Above a bag conveyor, a light gantry carries two servo units that shift and turn the bags. Its four corner posts are wanted, 120 a year.

- Each stands on a steel beam whose top is 2,400 mm above the floor. The beam is 100 × 120 mm tube with a 2 mm wall, 120 mm side upright. The post's middle plane lies 32 mm outside the beam's, away from the conveyor, so a post as wide as the rail, 40 mm, would overhang the beam's outer face by 2 mm.
- Each carries a rail of 60 × 40 mm tube that runs along the conveyor, 60 mm side upright, with its underside at 3,170 mm.
- The rail's middle plane is the post's middle plane.
- Worst sideways load: 770 N per post, across the conveyor, at the rail's mid-height of 3,200 mm. It reverses with each stroke.
- Weight carried: about 0.5 kN per post.
- No braces may cross the bag path.

With braces ruled out across the conveyor, each post has to stand the shifting force in bending. The worst case is a cantilever from the beam: 770 N × 800 mm = 616 N m.

The rail's own section, 60 × 40 × 2.5 mm S235 tube, is too weak for this. Across the conveyor it has 5.9 cm³, so the stress at the foot would be about 105 MPa. That is well under yield, but the load reverses with each stroke, so the foot weld would see a range of 210 MPa. A fillet-welded tube end bears a range of only about 26 MPa for good; at 210 MPa it cracks after some 10,000 strokes. The frame across the top will share some of the load, which I don't count on.

So I use 60 × 120 × 6 mm S235 tube, 120 mm side across the conveyor. It has about 55 cm³ and brings the range down to 22 MPa.

The beam is too weak as well: its 2 mm top wall yields at roughly 200 N m under a 60 × 40 mm foot, a third of what the foot brings. So the post doesn't stand on the beam but runs down through it, flush with its underside, and is welded to its top and bottom walls. They take the 616 N m as a pair of forces of about 5.4 kN along them, 114 mm apart. This makes the post 890 mm long, including a 6 mm plate welded on top.

The post must not be welded into the beam of 100 mm width and 2 mm wall. I ask the beam's designer to widen it outward to 160 mm, with a 6 mm wall and a slot for each post in top and bottom, the lower one bevelled for its weld. At that width the post's outer weld just clears the beam's rounded corner. The cable trays on the beam's outer face move out by the same 60 mm. The walkway in front has to become 60 mm wider, or its passage shrinks from 608 to 548 mm.

I ask two things of the frame's designer. The posts stand only 6 mm from the conveyor's side plates, so they have to be welded in before those plates. And the rear post beside the turning belt's motor would stand only 1 mm from its fan cowl, so it has to move 30 mm along the beam, away from the motor.

The 60 mm side runs along the conveyor. On the bare tube the rail, 40 mm wide, would meet only two wall edges, which is why the tube has the plate on top for the rail to be welded to. The plate is 70 × 130 mm, so it stands out 5 mm all round for its own weld. Square saw cuts are all the machining on tube and plate; the post is welded in and painted with the frame.

The model, in CadQuery, draws the tube and its top plate as one piece, at their height above the floor:

```python
"""Gantry post."""

import cadquery as cq

POST_TUBE = (60, 120, 6)
POST_PLATE, POST_PLATE_T = (70, 130), 6
LINE_LOW = 2280  # underside of the beam
GANTRY_TOP = 3230


def make_gantry_post():
    """Runs down through the beam and is welded to its top and bottom walls; the rail is welded to the plate."""
    top = GANTRY_TOP - 60
    w, h, wall = POST_TUBE
    r = 2 * wall
    length = top - POST_PLATE_T - LINE_LOW

    bore = (
        cq.Workplane("XY", origin=(0, 0, LINE_LOW))
        .rect(w - 2 * wall, h - 2 * wall)
        .extrude(length)
        .edges("|Z")
        .fillet(r - wall)
    )
    tube = (
        cq.Workplane("XY", origin=(0, 0, LINE_LOW))
        .rect(w, h)
        .extrude(length)
        .edges("|Z")
        .fillet(r)
        .cut(bore)
    )
    plate = (
        cq.Workplane("XY", origin=(0, 0, top - POST_PLATE_T))
        .rect(*POST_PLATE)
        .extrude(POST_PLATE_T)
    )
    return tube.union(plate)


result = make_gantry_post()
```
